At the tail of a hydraulic door closer, the cylinder needs a removable plug. Depths are from the housing's flat tail face, inward, on the cylinder's axis.

The housing offers a 33.6 mm plain bore to 4 mm, with a lead-in at its mouth, then an M33 × 1.5 thread to 12.5 mm. An oil port 2.5 mm wide is centred at 15.5 mm and must stay open. The piston stops at 18 mm.

Outside, the tail face is 41 mm high. The wall of the floor box is 7.5 mm away, and the closer must be able to move 2.5 mm toward it.

Oil pressure reaches 70 bar when somebody forces the door shut. The joint must stay tight from −15 to 40 °C. Oil is filled from this end, and service staff need to open it again. Quantity: 50,000 a year.

At 70 bar the oil pushes on the 33.6 mm bore with 7 × 887 = 6.2 kN. About 5.5 mm of the M33 thread is engaged, a cylinder of 570 mm², so the mean shear stress is 11 MPa. A short thread is enough, and the cap reaches in only 10.5 mm, 3.75 mm short of the port's edge.

It is a plain round part, turned from 11SMnPb30 bar and painted. A 37 mm flange, 3.5 mm thick, stops it on the tail face and leaves 4 mm to the box's wall.

Under the flange, a 1 mm land and a 30.4 mm neck hold a 30 × 2 O-ring. The gap to the bore is 1.6 mm, so the ring is squeezed by 20 per cent. It seals outside the thread, which therefore need not be tight.

Two blind holes, 5 mm in diameter and 20 mm apart, take a pin wrench, so no hexagon has to stand out toward the wall.

The part in FreeCAD (millimetres):

```python
"""End cap."""

from math import radians, tan

import FreeCAD as App
import Part
from FreeCAD import Vector

WRENCH_D = 5
WRENCH_DEPTH = 5
CAP_PCD = 20
CAP_D, CAP_FLANGE, CAP_THREAD, CAP_REACH = 37, 3.5, 33, 10.5
LAND_L = 1
NECK_L = 2.7
NECK_UNDER = 2.6
LAND_OVER = 0.4
POINT = tan(radians(31))  # rise of a 118 degree drill point


def turned(profile):
    """A solid of revolution about z from (diameter, z) points."""
    points = [Vector(d / 2, 0, z) for d, z in profile]
    face = Part.Face(Part.makePolygon(points + points[:1]))
    return face.revolve(Vector(0, 0, 0), Vector(0, 0, 1), 360)


def drilled(at, d, depth):
    """A drilled hole with its point; depth is that of the full diameter."""
    return turned([(0, 0), (d, 0), (d, depth), (0, depth + d / 2 * POINT)]).translated(at)


def gland(d, reach):
    """(diameter, depth under the flange) along the land, the O-ring's neck and the thread."""
    land, neck, start = d + LAND_OVER, d - NECK_UNDER, LAND_L + NECK_L
    return [(land, 0), (land, LAND_L), (neck, LAND_L), (neck, start), (d, start), (d, reach - 1), (d - 2, reach)]


def cap_profile():
    return [(CAP_D - 2, -CAP_FLANGE), (CAP_D, 1 - CAP_FLANGE), (CAP_D, 0), *gland(CAP_THREAD, CAP_REACH)]


cap = turned([(0, -CAP_FLANGE), *cap_profile(), (0, CAP_REACH)])
for x in (-CAP_PCD / 2, CAP_PCD / 2):
    cap = cap.cut(drilled(Vector(x, 0, -CAP_FLANGE), WRENCH_D, WRENCH_DEPTH))

result = cap
Part.show(result)
```
